- Covers the top of an inkjet print head, round a conduit that can't be unplugged.
- Datum: the conduit's axis at the head's top face; y back, z up.
- Conduit: 18.5 mm across, rising straight.
- Head: 41 mm wide, from y −19.5 to 27.5, with M3 threads 7 deep at x ±15, y 0.
- The housing's open back lies at y 27.5.
- A sheet housing slips on from the front and ends at z 6. Its inside faces are at x ±21.5 and y −26, with bends of 1.5 mm inside radius. It comes off for every wash and must find its way back on easily.
- Load: a hand pushing the housing sideways with 100 N.
- Ink and ketone solvent. One per printer, 200 printers a year.

The conduit stays connected, so the lid can't be threaded over it. A slot 19.5 mm wide runs from the conduit to the rear edge, and the lid goes on from the front. Conduit clearance is 0.5 mm a side.

It is a flat plate, 41 × 52.5 mm, cut by laser from 6 mm aluminium, counterbored and powder coated. At that thickness it ends flush with the housing and can sink the M3 heads 3.5 mm.

The plate stays 1 mm inside the housing at the sides and front, which leaves room for paint and for errors in folding. Its 3 mm corners clear the housing's bends and lead it on after a wash.

Under a sideways push the housing closes that 1 mm and bears on the head and the lid's solid edge. The two screws, at x ±15, stand between slot and edge.

The part in CadQuery (millimetres):

```python
"""Head lid."""

import cadquery as cq

SIDES = (-1, 1)
CLEAR = {2: 2.2, 2.5: 2.7, 3: 3.4, 4: 4.5, 5: 5.5, 6: 6.6}
COUNTERBORE = {2: 4.2, 3: 6, 4: 7.5, 5: 9}
SINK_M3 = 3.5
HEAD_W = 46
HEAD_D = 55
HEAD_WALL = 1.5
JET_W = 41
JET_R = 3
LID_T = 6
LID_SCREW_X = 15
JET_PAD_X = HEAD_W / 2 - HEAD_WALL
HOUSING_PLAY = JET_PAD_X - JET_W / 2  # between the housing and both head and lid: 0.86 when painted, 0.56 at the brake's limit
LID_D = HEAD_D - HEAD_WALL - HOUSING_PLAY
CONDUIT_D = 18.5


lid = (
    cq.Workplane("XY", origin=(0, (HEAD_D - LID_D) / 2, 0))
    .box(JET_W, LID_D, LID_T, centered=(True, True, False))
    .edges("|Z")
    .fillet(JET_R)  # its round corners lead the housing on
    .faces(">Z")
    .workplane(origin=(0, 0, LID_T))
    .moveTo(0, HEAD_D / 2)  # open to the back, so that it goes on round the conduit
    .slot2D(HEAD_D + CONDUIT_D + 1, CONDUIT_D + 1, 90)
    .cutThruAll()
    .pushPoints([(s * LID_SCREW_X, 0) for s in SIDES])
    .cboreHole(CLEAR[3], COUNTERBORE[3], SINK_M3)
)

result = lid
```
